- Carries the stator and both bearings of a drone's outrunner motor. Heights are from the arm's top face.
- Arm: 2 mm thick, with a 9 mm centre hole and four 3.2 mm holes on a 16 mm circle, at 45° to the arm.
- Bearings: 3 × 7 × 3 mm, at z = -1 to 2 and 9.5 to 12.5. The lower one takes the lift. The upper one must float, for the stack varies by 0.2 mm.
- A wave washer, 6.9 mm across, works in a 0.5 mm gap under the upper outer ring.
- Stator: 9.05 mm bore, from z = 6 to 11.
- Leads leave toward the craft's centre at z = 2.6, in a sleeve 6.3 × 2.4 mm.
- The turning bell's rim is at z = 5; a shim turns at z = 12.5.
- Loads: 4.7 N of lift, 0.08 N m of torque.
- Drizzle; 20,000 a year.

Everything that must run true lies about one axis, so the base is turned from 6061-T6 bar, and only the scallops and threads are milled.

The lower seat is 6.99 mm for a 7 mm bearing, a press fit. Lift pushes that bearing up against a shoulder at z = 2. The upper seat is 7.02 mm, so its outer ring slides, and it runs 0.5 mm deeper than the bearing to hold the wave washer. Between them the bore narrows to 5.6 mm, which makes both shoulders.

Outside, an 8.9 mm pilot centres the base in the arm. A flange 22 mm across and 4 mm thick gives the four M3 threads their depth and stays 1 mm under the bell. An 11 mm collar sets the stator at z = 6, and a 9 mm tube centres it. The tube ends at 12.3, 0.2 mm below the turning shim.

Four scallops, 8 mm across, lighten the flange; the leads leave through one.

CAD program (CadQuery, mm):

```python
"""Motor base. The lower bearing is pressed in and takes the thrust. The upper one slides in its seat, on a wave washer that stands still and preloads both through their balls."""

import cadquery as cq

BELL_CEILING = 13
PRELOAD_GAP = 0.5
MOUNT_CIRCLE, MOUNT_PILOT_D, MOUNT_PILOT_H = 16, 9, 1  # standard foot, four M3 on 16 mm
BASE_D, BASE_T, BASE_SCALLOP_D, BASE_COLLAR_D, BASE_TUBE_D, BASE_BORE = 22, 4, 8, 11, 9, 5.6
BEARING_W = 3
BEARING_SEAT_D = 6.99
SHIM_T = 0.5
BEARING_Z = (-MOUNT_PILOT_H, BELL_CEILING - SHIM_T - BEARING_W)
SLIDING_SEAT_D, SLIDING_SEAT_Z = 7.02, BEARING_Z[1] - PRELOAD_GAP  # the upper bearing's
BASE_TOP = BEARING_Z[1] + BEARING_W - 0.2
STATOR_Z = 6
GLUE_GAP = 0.05


def turned(profile):
    """A solid of revolution from its (radius, z) corners."""
    return cq.Workplane("XZ").polyline(profile).close().revolve(360, (0, 0, 0), (0, 1, 0))


LEAD_IN = 0.25
BASE_OUTSIDE = [(MOUNT_PILOT_D / 2 - GLUE_GAP, BEARING_Z[0]), (MOUNT_PILOT_D / 2 - GLUE_GAP, 0), (BASE_D / 2, 0), (BASE_D / 2, BASE_T), (BASE_COLLAR_D / 2, BASE_T),
                (BASE_COLLAR_D / 2, STATOR_Z), (BASE_TUBE_D / 2, STATOR_Z), (BASE_TUBE_D / 2, BASE_TOP - LEAD_IN), (BASE_TUBE_D / 2 - LEAD_IN, BASE_TOP)]

seat, sliding, bore, low, high = BEARING_SEAT_D / 2, SLIDING_SEAT_D / 2, BASE_BORE / 2, BEARING_Z[0] + BEARING_W, SLIDING_SEAT_Z
base = (
    turned([*BASE_OUTSIDE, (sliding + LEAD_IN, BASE_TOP), (sliding, BASE_TOP - LEAD_IN), (sliding, high), (bore, high), (bore, low), (seat, low),
            (seat, BEARING_Z[0] + LEAD_IN), (seat + LEAD_IN, BEARING_Z[0])])
    .copyWorkplane(cq.Workplane("XY"))
    .polarArray(BASE_D / 2, 0, 360, 4)
    .circle(BASE_SCALLOP_D / 2)
    .cutBlind(BASE_T)
    .copyWorkplane(cq.Workplane("XY"))
    .polarArray(MOUNT_CIRCLE / 2, 45, 360, 4)
    .circle(3 / 2)
    .cutBlind(BASE_T)
)

result = base
```
